- The outermost electrode of a vacuum capacitor tested at 20 kV peak.
- Datum: the root plane, z = 0, on the axis; z runs toward the free tip.
- Seat: a copper step 87.35 mm across and 1.5 mm high, with a 0.2 mm chamfer, on a flange 88.4 mm across. The joint is brazed at 780 °C.
- Inner neighbour, at the opposite potential: a cylinder 84.2 mm outside, whose tip is at z = 3.7 and which runs on past this part's tip. The gap is to be 1.0 mm, and the pair should give about 142 pF.
- The base facing the tip is at z = 69; stay 2 mm short of it.
- Glass around it: 96 mm inside.
- At test voltage the field pulls the wall inward with 1.8 kPa.
- One per unit, 1,000 a year.

The gap fixes the working bore at 86.2 mm. At that size the pair gives 0.0556 × 42.6 = 2.37 pF per mm, so 142 pF takes 59.8 mm of overlap. Adding the 3.7 mm before the neighbour's tip makes the part 63.5 mm long.

The seat is wider than the working bore. The wall therefore steps out by 0.5 mm on the radius over the last 6 mm, with rounded bends that a spinning roller can follow.

Oxygen-free copper sheet is spun to an even 0.4 mm wall, and the tip and root are then cut to length. The root is bored to 87.4 mm over 1.7 mm, which leaves 0.3 mm of wall and 0.025 mm of radial braze gap. The bore is 0.2 mm deeper than the step is high, so the root lands on the flange and is squared by it.

CAD program (CadQuery, mm):

```python
"""Cylinder 1.

Drawn from the free tip at z = 0 to the root at z = 63.5; the brief counts z the other way, from the root.
"""

import math

import cadquery as cq

CYLINDERS = 9
GAP, TIP_GAP = 1, 2.2  # 20 kV/mm at the 20 kV test
CYL_T, ROOT_T = 0.4, 0.3
CYL_R = [43.5 - i * (GAP + CYL_T) for i in range(CYLINDERS)]
ROOT_X, TIP_X = 34.5, 29
CUFF_L, CUFF_RISE, CUFF_RUN, CUFF_BLEND = 6, 0.5, 0.6, 2 * CYL_T  # the outer cylinder steps out at its root
ROOT_R = [CYL_R[0] + CUFF_RISE, *CYL_R[1:]]
STEP_H, STEP_CHAMFER = 1.5, 0.2
ROOT_L = STEP_H + STEP_CHAMFER
ROOTS_X = [ROOT_X - i // 2 * STEP_H for i in range(CYLINDERS + 1)]
TIPS_X = [TIP_X, *[root - TIP_GAP for root in ROOTS_X[2:]]]
CYL_L = [root + tip for root, tip in zip(ROOTS_X, TIPS_X)]

i = 0

bore, root, cuff = CYL_R[i] - CYL_T, ROOT_R[i] - CYL_T, CYL_L[i] - CUFF_L

# Centres of the two cuff blends, shared by the inside and the outside of the wall
slope = math.atan2(CUFF_RISE, CUFF_RUN)
large_blend = CUFF_BLEND + CYL_T
low_x, low_z = bore + large_blend, cuff - CUFF_RUN - large_blend * math.tan(slope / 2)
high_x, high_z = root - CUFF_BLEND, cuff + CUFF_BLEND * math.tan(slope / 2)


def blend_points(low_r, high_r):
    """Ends of the lower and the upper blend, from the tip to the root."""
    dx, dz = math.cos(slope), math.sin(slope)
    return [
        (low_x - low_r, low_z),
        (low_x - low_r * dx, low_z + low_r * dz),
        (high_x + high_r * dx, high_z - high_r * dz),
        (high_x + high_r, high_z),
    ]


inside = blend_points(large_blend, CUFF_BLEND)
outside = blend_points(CUFF_BLEND, large_blend)

cylinder = (
    cq.Workplane("XZ")
    .moveTo(bore, 0)
    .lineTo(*inside[0])
    .tangentArcPoint(inside[1], relative=False)
    .lineTo(*inside[2])
    .tangentArcPoint(inside[3], relative=False)
    .lineTo(root, CYL_L[i])
    .lineTo(ROOT_R[i], CYL_L[i])
    .lineTo(*outside[3])
    .tangentArcPoint(outside[2], relative=False)
    .lineTo(*outside[1])
    .tangentArcPoint(outside[0], relative=False)
    .lineTo(CYL_R[i], 0)
    .close()
    .revolve(360, (0, 0, 0), (0, 1, 0))
)

root_bore = cq.Workplane("XY", origin=(0, 0, CYL_L[i])).circle(ROOT_R[i] - ROOT_T).extrude(-ROOT_L)

result = cylinder.cut(root_bore)
```
